- Spacer block between a sheet-metal shelf and the lidar and camera above it.
- Datum: lidar's axis; forwards is negative.
- Its top must lie 20 above the shelf, which sets the lidar's height over the floor.
- Shelf: flat over 120 of width, front edge at -49, arch face at +93.
- Lidar: on three 12 wide spacers at (±40, -8) and (0, 36), with M6 screws from below.
- Camera: 104 wide and 26 deep, centred at -36, with M4 screws from below at ±30.
- Load: 1.4 kg in all; it should add little weight at the top of the truck.
- 300 a year, visible.

The height is given, so what remains is the outline and the weight. A solid aluminium plate, 104 x 98 x 20, weighs about 0.55 kg; steel would weigh 1.6 kg. It needs no bends or welds, and both faces stay flat and parallel, which keeps the lidar level.

The width of 104 matches the camera and leaves 8 on each side of the shelf's flat floor, clear of its bends. In length it runs from -49, flush with the shelf's edge and the camera's front, to +49, which is 13 behind the rear spacer's axis.

Five plain through holes, three of 6.6 and two of 4.5, let the screws pass from below, so the block has no threads. The profile is laser-cut with a radius of 4 at the corners, and painted white.

The part in CadQuery (millimetres):

```python
"""Lidar base."""

import cadquery as cq

SIDES = (1, -1)
CLEAR = {3: 3.4, 4: 4.5, 5: 5.5, 6: 6.6, 8: 9, 10: 11, 12: 13.5}  # ISO 273 clearance holes
LIDAR_BASE = (104, 98, 20)
LIDAR_POSTS = [(-40, -8), (40, -8), (0, 36)]
TOP_CAMERA_Y = -36
TOP_CAMERA_SCREW_X = 30

TOP_CAMERA_SCREWS = [(s * TOP_CAMERA_SCREW_X, TOP_CAMERA_Y) for s in SIDES]

base = (
    cq.Workplane("XY")
    .box(*LIDAR_BASE, centered=(True, True, False))
    .edges("|Z")
    .fillet(4)
)
base = base.cut(
    cq.Workplane("XY").pushPoints(LIDAR_POSTS).circle(CLEAR[6] / 2).extrude(LIDAR_BASE[2])
)
base = base.cut(
    cq.Workplane("XY").pushPoints(TOP_CAMERA_SCREWS).circle(CLEAR[4] / 2).extrude(LIDAR_BASE[2])
)

result = base
```
